This piece guides the cables up through the turning waist of a welding robot and keeps the gear grease out of them. It stands still in the base while the turret turns round it by ±170° at up to 200°/s.

Heights are from the underside of the base's deck. The deck has a 62 mm bore, 19 mm long, and the piece goes in from below, where 20 mm is free. From 40 to 131 mm a hollow shaft of 64 mm bore spins round it at 1,192 rpm. A 60 × 80 × 8 mm lip seal in the turret sits at 136 to 144 mm, with its lip at 139 mm, and is pushed on over the upper end. A rubber cable grip begins at 148 mm.

Twelve cables in a 48 mm bundle must pass and twist inside. Right at the lower mouth they bend off to the side. Loads are small. Build rate: 400 a year.

A 52 mm bore gives the 48 mm bundle room to twist. Under the 60 mm seal that leaves a 4 mm wall, so I turn the sleeve from C45 tube.

Its seat is 61.95 mm across, a slip fit for retaining compound, and 22 mm long, so it fills the whole 19 mm of the deck's bore. A 66 mm collar, 10 mm long, meets the deck from below and sets the height.

Above the seat the outside is 60 mm. That leaves 2 mm all round inside the spinning shaft. The seal runs on this same diameter, and its track is induction hardened and plunge ground so that the lip doesn't wear a groove in it. C45 takes that hardening.

The top narrows to 56 mm over 5 mm, so the seal's lip slides on without being cut. It ends at 147 mm, 1 mm below the cable grip.

The lower mouth of the bore is rounded to 3 mm and polished, because the cables bend and twist there and would chafe on a 0.5 mm chamfer. The wall is 7 mm thick there, so the radius fits.

The model, in FreeCAD:

```python
"""Waist sleeve."""

import math
import FreeCAD as App
import Part
from FreeCAD import Vector

BREAK = 0.5  # chamfer on turned edges
GLUED = 0.05  # of a seat that is set in retaining compound
SEAL_SHAFT = 60
BASE_H = 150
BASE_BOSS_Z = 128
BASE_SLEEVE_BORE_D = 62
GRIP_D = 52
MOUTH_R = 3  # of the bore's lower mouth, where the cables bend and twist; it is polished

# collar, seat, the seal's track and its cone to DIN 3760
START, TOP = -10, 147
COLLAR_R = 66 / 2
SEAT_R = (BASE_SLEEVE_BORE_D - GLUED) / 2
SEAT_TOP = BASE_H - BASE_BOSS_Z
TRACK_R = SEAL_SHAFT / 2
CONE_LENGTH, CONE_R = 5, 56 / 2
GRIP_R = GRIP_D / 2

# the break at the cone's small end, measured along its slope
slope = math.hypot(TRACK_R - CONE_R, CONE_LENGTH)
break_r = BREAK * (TRACK_R - CONE_R) / slope
break_z = BREAK * CONE_LENGTH / slope

# half section (r, z), its outer edges broken
points = [Vector(r, 0, z) for r, z in [
    (GRIP_R + MOUTH_R, START),
    (COLLAR_R - BREAK, START),
    (COLLAR_R, START + BREAK),
    (COLLAR_R, -BREAK),
    (COLLAR_R - BREAK, 0),
    (SEAT_R, 0),
    (SEAT_R, SEAT_TOP),
    (TRACK_R, SEAT_TOP),
    (TRACK_R, TOP - CONE_LENGTH),
    (CONE_R + break_r, TOP - break_z),
    (CONE_R - BREAK, TOP),
    (GRIP_R + BREAK, TOP),
    (GRIP_R, TOP - BREAK),
    (GRIP_R, START + MOUTH_R),
]]

# the lower mouth has a radius in place of the chamfer
middle = Vector(GRIP_R + MOUTH_R * (1 - math.sqrt(0.5)), 0, START + MOUTH_R * (1 - math.sqrt(0.5)))
mouth = Part.Arc(points[-1], middle, points[0]).toShape()

profile = Part.Wire(Part.makePolygon(points).Edges + [mouth])
sleeve = Part.Face(profile).revolve(Vector(0, 0, 0), Vector(0, 0, 1), 360)

result = sleeve
Part.show(result)
```
